- Front half of the side cabinet left of an air shower's entrance: outer skin and doorpost in one.
- x runs outward from the passage face, y inward from the entry face, z up from the ground (mm).
- The rear half meets it at y 425; the flush inner wall starts at y 50.15.
- Inside: decks from x 1.2 to 218.3 and y 1.7, at z 30, 725, 1665, 2100; a filter seat from y 1.35; a brace against the skin at x 218.8.
- Doorjamb: M5 threads at y 35, z 315, 1065, 1815, adjustable by 1.5 any way.
- Facing the entry at x 110: 22 mm lamps, z 1926 and 1839; stop switch, z 1752.
- Cable bush for a 25 hole: y 27, z 2060.
- 750 Pa inside from z 725 to 1665; the jamb's head pulls toward the entry with about 350 N.
- Wiped daily with isopropanol; nothing may flake. 100 a year.

Skin, doorpost and half a box have to come from one piece, so I fold them from a single 1.2 mm sheet of stainless 304, laser cut and air-bent three times. At 100 a year a press die would not pay. Bare stainless has no paint to chip under daily wiping.

The folds give an 11 mm seam flange, 425 mm of skin, a 220 mm end wall and a 50 mm stile, all 2070 mm high. Because the cabinet parts at the flange, its halves can be drawn onto the filter seat and inner wall from both ends before the seam is welded. The stile stops 0.15 mm short of the inner wall, a gap that the weld fills.

The jamb's three holes are 8 mm for M5 bolts, which leaves (8 - 5) / 2 = 1.5 mm each way to set the frame plumb. Lamps and switch get 22.3 mm holes, the cable bush one of 25 mm.

The part in CadQuery (millimetres):

```python
"""Entry control shell."""

import cadquery as cq

HEIGHT = 2100
MODULE = 850
BASE = 30
DEPTH = 220  # of a side cabinet
SHEET = 1.2
SHOW_R = 2.5  # inside radius of the long folds that show, which are air-bent on a wide die
CABINET_H = HEIGHT - BASE
MID_Z = BASE + CABINET_H / 2
SEAM = 11
STILE = 50
JAMB_BOLTS, JAMB_HOLE = (-750, 0, 750), 8  # z from the middle; the coarse holes let the frame be set plumb
STILE_GROMMET, STILE_WAY = 25, (398, 2060)  # y, z of the signal cables' own way between roof and cabinet
FRAME_D = 70
BUTTON_HOLE = 22.3
RED_Z = 1926
GREEN_Z = 1839
STOP_BUTTON_Z = 1752


def shell():
    """Half a cabinet: seam flange, one strip of the skin, end wall and stile. Here y runs from the seam toward the entry face, which is y = 425, and z = 0 is half its height, 1065 above the ground."""
    upright = (False, False, True)
    inside = (
        cq.Workplane("XY", origin=(SHEET, SHEET, 0))
        .box(DEPTH - 2 * SHEET, MODULE / 2 - 2 * SHEET, CABINET_H, centered=upright)
        .edges("|Z")
        .fillet(SHOW_R)
    )
    opening = cq.Workplane("XY").box(DEPTH - SEAM, MODULE / 2 - STILE, CABINET_H, centered=upright)
    return (
        cq.Workplane("XY")
        .box(DEPTH, MODULE / 2, CABINET_H, centered=upright)
        .edges("|Z")
        .fillet(SHOW_R + SHEET)
        .cut(inside)
        .cut(opening)
    )


def make_end_shell():
    bolts = (
        cq.Workplane("YZ")
        .pushPoints([((MODULE - FRAME_D) / 2, z) for z in JAMB_BOLTS])
        .circle(JAMB_HOLE / 2)
        .extrude(SHEET)
    )
    return shell().cut(bolts)


buttons = (
    cq.Workplane("XZ", origin=(0, MODULE / 2, 0))
    .pushPoints([(DEPTH / 2, z - MID_Z) for z in (RED_Z, GREEN_Z, STOP_BUTTON_Z)])
    .circle(BUTTON_HOLE / 2)
    .extrude(SHEET)
)
grommet = (
    cq.Workplane("YZ")
    .center(STILE_WAY[0], STILE_WAY[1] - MID_Z)
    .circle(STILE_GROMMET / 2)
    .extrude(SHEET)
)

result = make_end_shell().cut(buttons).cut(grommet)
```
